- Soft outside of a free-turning roller. Eight such rollers form one row of a robot's wheel, and two staggered rows share the ground.
- The wheel must roll as a circle of 100 mm radius. The roller's axis is a tangent, 84 mm from the wheel's centre.
- Each roller must touch the ground for at least 11.25° of the wheel's turn either side of its middle.
- It grips a nylon core: a 10 mm tube, 47 mm long, with four fins 1.8 mm thick that reach a radius of 11.5 mm over the middle 39 mm. The core turns on a pin.
- Flat spokes face the roller's ends, 48.5 mm apart.
- Worst load: 150 N on one roller, plus the wheel's drive.
- Wet grass, soil and grit.
- 192,000 a year.

To keep the wheel round, the roller is a barrel cut from the wheel's own circle: 32 mm across in the middle, and 27 mm near its ends. At 46 mm long it touches for 12.8 degrees each side, a little more than the handover needs.

TPU grips and wears well, and it can be moulded straight over the nylon core. The fins are buried in it, so drive and side loads don't hang on adhesion alone.

Six grooves, 2.2 mm wide and 1.8 mm deep, leave seven ribs that bite into grass. Over the fins at least 1.3 mm of TPU remains under the outermost grooves. The grooves run round the roller, so a mould that parts along the axis releases them without slides.

Next to the core, the end faces stop 0.5 mm short of its ends. The hard nylon then meets the spokes, and the soft tread doesn't rub.

CAD program (CadQuery, mm):

```python
"""Roller tread."""

import math
import cadquery as cq

WHEEL_R = 100
ROLLER_R, ROLLER_L, ROLLER_GROOVES = 16, 46, 6
ROLLER_PITCH_R = WHEEL_R - ROLLER_R
GROOVE_W, GROOVE_DEPTH = 2.2, 1.8
CORE_D, CORE_L = 10, 47  # wet nylon has room to swell between the spokes
FIN_R, FIN_L, FIN_T = 11.5, 39, 1.8


def slope(degrees):
    return math.tan(math.radians(degrees))


def make_roller_core(draft=0.6):
    """A finned nylon sleeve: it keys the tread and is the roller's bearing."""
    root_r = (CORE_D - 0.5) / 2 + CORE_L / 2 * slope(draft)
    sleeve = cq.Workplane("XY").circle(root_r).extrude(CORE_L / 2, taper=draft)
    fins = cq.Workplane("XY").rect(2 * FIN_R, FIN_T).extrude(FIN_L / 2, taper=draft)
    return (
        sleeve.union(fins)
        .union(fins.rotate((0, 0, 0), (0, 0, 1), 90))
        .mirror("XY", union=True)
    )


def tread_outline():
    """The barrel lies on the wheel's circle."""
    crown = lambda s: math.sqrt(WHEEL_R**2 - s**2) - ROLLER_PITCH_R
    end, step = ROLLER_L / 2, ROLLER_L / (ROLLER_GROOVES + 1)
    grooves = [(k + 1) * step - end for k in range(ROLLER_GROOVES)]

    a = 0.8 - end
    profile = (
        cq.Workplane("XZ")
        .moveTo(0, -end - 0.2)
        .lineTo(crown(end) - 0.8, 0.3 - end)
        .lineTo(crown(a), a)
    )
    for s in grooves:
        b = s - GROOVE_W / 2
        mid = (a + b) / 2
        profile = profile.threePointArc((crown(mid), mid), (crown(b), b))
        a = s + GROOVE_W / 2
        profile = (
            profile.lineTo(crown(s) - GROOVE_DEPTH, s - 0.6)
            .lineTo(crown(s) - GROOVE_DEPTH, s + 0.6)
            .lineTo(crown(a), a)
        )
    b = end - 0.8
    mid = (a + b) / 2
    return (
        profile.threePointArc((crown(mid), mid), (crown(b), b))
        .lineTo(crown(end) - 0.8, end - 0.3)
        .lineTo(0, end + 0.2)
        .close()
        .revolve(360, (0, 0, 0), (0, 1, 0))
    )


result = tread_outline().cut(make_roller_core())
```
